On the flank of a welding robot's turret is a milled flat, 148 by 38 mm, with four M10 threads along its long centreline at −60, −31, 15 and 46 mm from the middle. Beyond the −60 thread the casting's rounded edge cuts the flat short, about 70.4 mm from the middle. Design the plate that lies on this flat and gives the fittings a clean seat. A cable terminal with a body 34 mm long goes at −31, a bolt raised on a nut at 46, and plain hexagon bolts in the other two. Two accessory bolts above the flat leave 20 mm free over the centreline. Loads are only those of tightening M10 and of a cable's tug. It lives among spatter and dust, and 120 are made a year.

This is a flat strip with four holes in a row, so it is laser-cut from 4.76 mm S235, then tumbled to break its edges and powder coated against the workshop's air.

At 140 × 30 mm it lies wholly on the milled flat, with 4 mm to spare above, below and at one end, but only 0.4 mm at the end by the casting's edge. Its upper edge is 15 mm above the centreline, clear of the accessory bolts. An M10 head is about 18.5 mm over its corners, so the 30 mm width carries it fully. At the tight end, 10 mm from hole centre to edge still keeps the head on the plate.

The holes are 11 mm, which takes up the scatter between four tapped holes and a laser-cut row. The corners have a 4 mm radius.

The part in FreeCAD (millimetres):

```python
"""Service plate."""

import FreeCAD as App
import Part
from FreeCAD import Vector

CLEAR = {3: 3.4, 4: 4.5, 5: 5.5, 6: 6.6, 8: 9, 10: 11, 12: 13.5, 16: 18}
SERVICE_L = 140
SERVICE_W = 30
SERVICE_T = 4.76
SERVICE_XS = (-31, -60, 15, 46)


def plate(length, width, thickness, r=2, at=(0, 0)):
    """Returns a flat plate on z = 0."""
    corner = Vector(at[0] - length / 2, at[1] - width / 2, 0)
    blank = Part.makeBox(length, width, thickness, corner)
    if r:
        upright = [
            e for e in blank.Edges
            if e.BoundBox.ZLength > thickness / 2
        ]
        blank = blank.makeFillet(r, upright)
    return blank


service = plate(SERVICE_L, SERVICE_W, SERVICE_T, 4)
holes = [
    Part.makeCylinder(CLEAR[10] / 2, SERVICE_T + 2, Vector(x, 0, -1))
    for x in SERVICE_XS
]
service = service.cut(holes)

result = service
Part.show(result)
```
